Two small lugs, one on each side cheek, hold the lower edge of a vacuum coater's aluminium front cover to the steel base plate; other lugs higher up carry the cover's weight, and the door doesn't load it. Measured from the cabinet's middle (x), its front (y) and the bench (z), the cheek's inner face is at x 145.2 and its lower edge at z 23 from y 86 to 153, while the base plate's underside is at z 26, with an M4 thread at x 123, y 100. A levelling foot's M8 nut, 13 across flats, sits under the plate at x 123, y 128, and nothing should hang visibly below the cheek; 600 lugs are needed a year.

Between the base plate's underside and the cheek's lower edge there are 3 mm, so I make the lug a flat tab of 3.04 mm sheet that ends flush with the cheek. It is 5052 aluminium like the cover, so it can be welded to the cheek and powder coated with it. The laser cuts outline and hole together, and tumbling takes off the burrs.

The tab reaches 22.2 mm from the cheek to the screw's centre and 7 mm beyond, which leaves 4.7 mm of metal past the 4.5 mm hole. At 20 mm wide it ends more than 10 mm short of the foot's nut.

Welding won't leave the tab exactly against the plate, and at this thickness the screw can pull it up. Closing 0.1 mm takes 3 × 70,000 × 46.8 / 22.2³ × 0.1, or about 90 N, which an M4 screw gives easily.

The model, in build123d:

```python
"""Toe lug. The origin is the screw's axis at the lug's underside, at x 123, y 100, z 23 in the cabinet; x runs out to the cheek, z up."""

from build123d import *

CUT = Mode.SUBTRACT
CLEAR = {2: 2.4, 3: 3.4, 4: 4.5, 5: 5.5, 6: 6.6, 8: 9}  # clearance holes
HALF = 150
CHEEK = 4.76
INNER = HALF - CHEEK
LUG_W = 20
LUG_TIP = 7
TOE_LUG_T = 3.04
FLANGE_X = 123


def block(x0, x1, y0, y1, z0, z1, mode=Mode.ADD):
    with Locations(((x0 + x1) / 2, (y0 + y1) / 2, (z0 + z1) / 2)):
        Box(abs(x1 - x0), abs(y1 - y0), abs(z1 - z0), mode=mode)


def rod(d, z0, z1, places=((0, 0),), mode=Mode.ADD):
    with Locations(*[(x, y, (z0 + z1) / 2) for x, y in places]):
        Cylinder(d / 2, abs(z1 - z0), mode=mode)


def bore(d, z0, z1, places=((0, 0),)):
    rod(d, z0, z1, places, CUT)


t = TOE_LUG_T

with BuildPart() as part:
    block(-LUG_TIP, INNER - FLANGE_X, -LUG_W / 2, LUG_W / 2, 0, t)
    bore(CLEAR[4], 0, t)

result = part.part
```
